Top closure of an oil-filled transformer tank on an underwater vehicle. All the tank's cables enter here, and its small electrical parts hang beneath.

- Tube: 200 mm outside. Bore 183.4 mm to 13.5 mm deep, then 182 mm from 15.5 to 27 mm, then 180 mm. Four M5 screws pass its wall 9 mm from the end, at 45° to the main axes.
- Seal: 176 × 3.5 mm O-ring.
- Outside: a tether gland M25 × 1.5 (36 mm hexagon), a power connector M20 × 1.5 (34 mm plug), two M12 connectors (22 mm plugs), an M10 × 1 oil fitting, an M10 × 1 air plug, a 40 mm zinc anode on M5 and an M3 earth.
- Inside: a rectifier (two M5, 70 mm apart), two fuse holders (M3, 54 and 64 mm apart), two M5 terminal posts and an M3 earth. All are up to 24 mm high.
- The transformers' bolt head lies 70 mm below the tube's end.
- Inside pressure: 0.5 bar over the sea. Ten a year.

The oil balances the sea, so strength hardly matters: 0.5 bar on the 182 mm bore is 1.3 kN, or 325 N on each M5 screw. Thread depth and space for the fittings shape this lid. It is turned from 6061-T6 bar, then drilled.

A 14 mm flange carries a solid 26 mm spigot. The 40 mm total takes blind threads from both faces without their meeting. With 24 mm parts below it, the lid reaches 50 mm into the tube, clear of the bolt head at 70 mm.

The tether gland sits in the middle. The connectors and oil ports lie on a 62 mm radius at 45° steps, 47 mm apart, so every plug can be gripped.

The O-ring groove is 19.5 mm from the shoulder, in the plain bore. The screws enter nearer the shoulder, where the tube is wider, so the ring passes their holes uncut. Its squeeze is about 20 %.

The model, in CadQuery:

```python
"""Tank lid. Its shoulder, which rests on the tube's end, lies on z = 0, and z points down into the tank."""

import math
import cadquery as cq

SIDES = (1, -1)  # port, starboard
PITCH = {3: 0.5, 4: 0.7, 5: 0.8, 6: 1, 8: 1.25, 10: 1.5, 12: 1.75, 20: 2.5}
RING_RELIEF = 0.7  # a housing's mouth is so much wider, so that the O-ring passes the screw holes uncut
PORT = 12
POWER_PORT = 20
TANK_EARTH = (-40, 30)
TANK_BOND = (-48, -40)
HOSE_PORT = 10
TETHER_PORT = 25
TANK = (200, 182)
LID_T = 14
SPIGOT_L = 26
LID_SCREW_Z = 9
LID_RING_Z = 19.5
LID_CORD = 3.5
LID_GROOVE = 4.4
TANK_PORT_R = 62
STARS = [(-27, 66), (64, -30)]
FUSES = {"Fuse holder": ((6, 32), 27, 14, 20), "Main fuse holder": ((0, -71), 32, 18, 24)}  # place in the tank's lid, lug, width, height
TANK_ANODE = (0, -64)


def polar(r, degrees):
    return r * math.cos(math.radians(degrees)), r * math.sin(math.radians(degrees))


def around(axis, points):
    return [(axis[0] + p[0], axis[1] + p[1]) for p in points]


def tapped(plane, points, m, reach):
    """Blind threads for screws that reach so far in."""
    depth = math.ceil(reach + 3.5 * PITCH[m])
    return cq.Workplane(plane).pushPoints(points).circle(m / 2).extrude(-depth)


def groove(r, floor, z, width):
    """Profile points of an outside groove, in the direction of rising z."""
    return [(r, z - width / 2), (floor, z - width / 2), (floor, z + width / 2), (r, z + width / 2)]


def spigot(size):
    """Profile points of a spigot with its O-ring groove, from the shoulder to the tip."""
    r = size[1] / 2 - 0.05
    return [(r + RING_RELIEF, 0), (r + RING_RELIEF, LID_SCREW_Z + 4), (r, LID_SCREW_Z + 5), *groove(r, r - 0.78 * LID_CORD, LID_RING_Z, LID_GROOVE),
            (r, SPIGOT_L - 1.5), (r - 0.8, SPIGOT_L)]


TANK_PLUGS = [polar(TANK_PORT_R, a) for a in (0, 90, 180)]
TANK_OIL_PORT, TANK_BLEED = polar(TANK_PORT_R, 45), polar(TANK_PORT_R, 135)
FUSE_SCREWS = {name: around(place, [(s * lug, 0) for s in SIDES]) for name, (place, lug, _, _) in FUSES.items()}
RECTIFIER_SCREWS = [(s * 35, -44) for s in SIDES]
size = TANK
ports = [(TANK_PLUGS[:-1], PORT), (TANK_PLUGS[-1:], POWER_PORT), ([(0, 0)], TETHER_PORT), ([TANK_OIL_PORT, TANK_BLEED], HOSE_PORT)]
blind = [(RECTIFIER_SCREWS + STARS, 5, 11), ([TANK_EARTH, *sum(FUSE_SCREWS.values(), [])], 3, 5)]
outside = [([TANK_ANODE], 5, 8), ([TANK_BOND], 3, 5)]

r = size[0] / 2
piece = (
    cq.Workplane("XZ")
    .polyline([(0, -LID_T), (r - 2, -LID_T), (r, 2 - LID_T), (r, 0), *spigot(size), (0, SPIGOT_L)])
    .close()
    .revolve(360, (0, 0, 0), (0, 1, 0))
)

for angle in (45, 135, 225, 315):
    x, y = polar(size[1] / 2 - 0.05 + RING_RELIEF, angle)
    side = cq.Plane(origin=(x, y, LID_SCREW_Z), xDir=(0, 0, 1), normal=(x, y, 0))
    piece = piece.cut(tapped(side, [(0, 0)], 5, 8))

for points, d in ports:
    piece = piece.cut(cq.Workplane("XY", origin=(0, 0, -LID_T)).pushPoints(points).circle(d / 2).extrude(LID_T + SPIGOT_L))

inner = cq.Plane(origin=(0, 0, SPIGOT_L), xDir=(1, 0, 0), normal=(0, 0, 1))
for points, m, reach in blind:
    piece = piece.cut(tapped(inner, points, m, reach))

outer = cq.Plane(origin=(0, 0, -LID_T), xDir=(1, 0, 0), normal=(0, 0, -1))
for points, m, reach in outside:
    piece = piece.cut(tapped(outer, [(x, -y) for x, y in points], m, reach))  # this plane's y runs along -y

result = piece
```
